An operator holds this part to stand an induction coil on bottle caps, leaning on it with up to 50 N. Datum: the head's axis, with z 0 at the face on the cap, in mm.
- Coil carrier below: disc 112 across, top at z 13.5, with a lip 107 across and 3 high. Three blind screw bosses, 6 across, end at z 22, on radius 40 at 30°, 150° and 270°. Ferrites reach z 18.5.
- Grip cap above: joint at z 85, 39 across; screws at (0,±13).
- Cable: leaves toward -x with its axis at z 85. Its soft neck, 11 square, spans x -18 to -14, between collars 16 wide and 3 thick. Pull or push is 60 N.
- Four wire splices stand inside the grip.
- Drips fall on it, and live parts lie inside.
- 20,000 a year.

The body has to be handle, insulation and half of a cable anchor. It is injection moulded in ABS V0 with 2.2 mm walls. The shape is a flared disc that runs into an upright grip, open below, so one core fills the whole inside and leaves room for the splices.

The cable's neck lies in a notch 11 mm wide, cut 5.25 mm below the joint. The cap mirrors it, and together they squeeze the neck by 0.5 mm. Ribs beside the notch stop the inner collar against a pull; a flat outside stops the outer one against a push.

Three screws go down through wells into the carrier's blind bosses, so no screw reaches a live part. A socket 3 mm deep shrouds each boss. The lower rim drops over the carrier's lip, which leaves drips no straight way in. The cap's screws enter two bosses, each tied to the wall by a rib.

The part in FreeCAD (millimetres):

```python
"""Head body."""

import math
import FreeCAD as App
import Part
from FreeCAD import Vector

BOSS_R, PILOT, PILOT_DEPTH, CLEAR = 3, 2.3, 8.4, 3.4
NECK, NECK_L, COLLAR_W, COLLAR_T, SQUEEZE = 11, 4, 16, 3, 0.5
HEAD_R = 56
HEAD_WALL = 2.2
GRIP_R = 19.5
GRIP_Z = 85
SEAT_X = -14
COIL_H = 6
FORMER_T = 2
COIL_Z = 5.5
FORMER_Z = COIL_Z + COIL_H
SEAM_Z = FORMER_Z + FORMER_T
BRIM_Z, FLARE_Z = SEAM_Z + 9.5, SEAM_Z + 20.5  # the disc's upper edge, and the foot of the grip
HEAD_SCREWS, HEAD_BOSS_Z = (40, 3, 30), SEAM_Z + 8.5  # from above, into blind bosses
CAP_SCREWS = (13, 2, 90)


def polar(shape, radius, count, start):
    """Copies of the shape around z, the first at the start angle."""
    moved = shape.translated(Vector(radius, 0, 0))
    return [moved.rotated(Vector(0, 0, 0), Vector(0, 0, 1), start + i * 360 / count) for i in range(count)]


def pin(r, start, end, draft=1.0):
    """A cone about z with radius r at height start, widening toward end by the draft."""
    height = abs(end - start)
    wide = r + height * math.tan(math.radians(draft))
    base, way = Vector(0, 0, start), Vector(0, 0, end - start)
    return Part.makeCone(r, wide, height, base, way) if draft else Part.makeCylinder(r, height, base, way)


def block(width, length, start, end, draft=1.0):
    """A block with these sizes at height start, widening toward end by the draft."""
    more = abs(end - start) * math.tan(math.radians(draft))
    outlines = []
    for z, grow in ((start, 0), (end, more)):
        x, y = width / 2 + grow, length / 2 + grow
        outlines.append(Part.makePolygon([Vector(-x, -y, z), Vector(x, -y, z), Vector(x, y, z), Vector(-x, y, z), Vector(-x, -y, z)]))
    return Part.makeLoft(outlines, True, True)


def corner_arc(before, corner, after, r):
    """The start, middle and end of the arc that rounds a corner."""
    u = (before - corner).normalize()
    v = (after - corner).normalize()
    half = u.getAngle(v) / 2
    reach = r / math.tan(half)
    middle = corner + (u + v).normalize() * (r / math.sin(half) - r)
    return corner + u * reach, middle, corner + v * reach


def bell(wall):
    """The head's flared disc and upright grip."""
    drop = 0.73 * wall
    foot, rim = Vector(0, 0, SEAM_Z), Vector(HEAD_R - wall, 0, SEAM_Z)
    brim = Vector(HEAD_R - 0.4 - wall, 0, BRIM_Z - drop)
    flare = Vector(GRIP_R + 2.5 - wall, 0, FLARE_Z - drop)
    lip, top = Vector(GRIP_R - wall, 0, GRIP_Z), Vector(0, 0, GRIP_Z)
    brim_arc = corner_arc(rim, brim, flare, 4 - wall)
    flare_arc = corner_arc(brim, flare, lip, 16 + wall)
    half = Part.Wire([
        Part.makeLine(foot, rim),
        Part.makeLine(rim, brim_arc[0]),
        Part.Arc(*brim_arc).toShape(),
        Part.makeLine(brim_arc[2], flare_arc[0]),
        Part.Arc(*flare_arc).toShape(),
        Part.makeLine(flare_arc[2], lip),
        Part.makeLine(lip, top),
        Part.makeLine(top, foot),
    ])
    return Part.makeSolid(Part.Face(half).revolve(Vector(0, 0, 0), Vector(0, 0, 1), 360))


def cable_seat(way):
    """The notch for the relief's neck and the flat for its outer collar: below the seam in the grip, above it in the cap."""
    floor = GRIP_Z + way * (NECK - SQUEEZE) / 2
    neck = block(NECK_L + 2, NECK, floor, GRIP_Z).translated(Vector(SEAT_X - NECK_L / 2, 0, 0))
    collar = block(COLLAR_T, COLLAR_W + 1, floor, GRIP_Z).translated(Vector(SEAT_X - NECK_L - COLLAR_T / 2, 0, 0))
    return neck.fuse(collar).removeSplitter()


def seat_cheeks(start, end):
    """Two ribs beside the notch, on which the relief's inner collar bears."""
    rib = block(NECK_L - 0.2, 3, start, end, 0.6)
    return [rib.translated(Vector(SEAT_X - NECK_L / 2, s * (NECK / 2 + 1), 0)) for s in (-1, 1)]


def head_outside():
    head = bell(0).cut(cable_seat(-1))
    head = head.cut(polar(pin(PILOT / 2, GRIP_Z, GRIP_Z - PILOT_DEPTH, 0), *CAP_SCREWS))
    head = head.cut(polar(pin(3, HEAD_BOSS_Z + 2, HEAD_BOSS_Z + 12), *HEAD_SCREWS))
    head = head.cut(polar(pin(CLEAR / 2, HEAD_BOSS_Z, HEAD_BOSS_Z + 2, 0), *HEAD_SCREWS))
    return head.removeSplitter()


def head_room():
    room = bell(HEAD_WALL)
    # wells, each with a socket that shrouds the former's boss
    room = room.cut(polar(pin(4.7, HEAD_BOSS_Z - 3, HEAD_BOSS_Z + 12), *HEAD_SCREWS))
    room = room.fuse(polar(pin(BOSS_R + 0.3, HEAD_BOSS_Z, HEAD_BOSS_Z - 4), *HEAD_SCREWS)).removeSplitter()
    # bosses, each tied to the grip by a rib
    room = room.cut(polar(pin(BOSS_R - 0.2, GRIP_Z - PILOT_DEPTH - 1.6, GRIP_Z), *CAP_SCREWS))
    rib = block(4, 1.6, GRIP_Z - PILOT_DEPTH - 1, GRIP_Z).translated(Vector(4, 0, 0))
    room = room.cut(polar(rib, *CAP_SCREWS))
    room = room.cut(seat_cheeks(GRIP_Z - NECK / 2 - 1.5, GRIP_Z))
    return room.removeSplitter()


result = head_outside().cut(head_room()).removeSplitter()
Part.show(result)
```
